A mower's steel fuel tank hangs on the front of a frame tube, 50 mm square, with its flat back wall against the tube. Two ears hold it, 260 mm apart; they are fixed to the back wall and bolted down on top of the tube.

- Datum: the tube's upper front edge, where wall and tube meet.
- The M8 flange bolt stands upright, 25 mm behind the datum. It passes through a steel sleeve, 14 mm across, which is welded into the tube and ends flush with its top. Its head is 18 mm across.
- Full tank: about 12 kg, with its middle 36 mm ahead of the wall. Allow five times its weight, downward, for jolts.
- The ear must not overhang the rear of the tube.
- Steel tank, 2 mm sheet. 600 ears a year.

The tube does most of the work here. The tank's back wall leans on its front face, so the ear only has to hang the weight and keep the top from tipping away. At five times its weight the tank pulls down with 590 N. Its 36 mm overhang, against the tube's 50 mm height, draws the two ears forward with about 425 N in all. That is next to nothing for a strip of steel.

So I choose the size for the bolt and the weld. A flat plate, 40 mm wide, gives a weld long enough to spread the pull into the 2 mm wall. It reaches 40 mm back, 15 mm beyond the bolt, which holds the whole 18 mm head and stops 10 mm short of the tube's rear. At 4 mm thick, and with the tube's sleeve under it, it doesn't dish when the bolt is tightened.

It is laser-cut S235 with a 9 mm hole and 8 mm radii on the free corners, and no bends.

The part in CadQuery (millimetres):

```python
"""Tank ear. Origin on the bolt's axis, in the underside; y points to the rear, so the brief's datum lies at y = -25."""

import cadquery as cq

PLATE = 4
CLEAR = {3: 3.4, 4: 4.5, 6: 6.6, 8: 9, 10: 11, 12: 13.5}  # clearance holes by thread
TUBE = 50
EAR_W = 40

ear = (
    cq.Workplane("XY", origin=(0, -TUBE / 2, 0))
    .box(EAR_W, TUBE / 2 + 15, PLATE, centered=(True, False, False))
    .edges("|Z and >Y")
    .fillet(8)
    .faces(">Z")
    .workplane(origin=(0, 0, 0))
    .hole(CLEAR[8])
)

result = ear
```
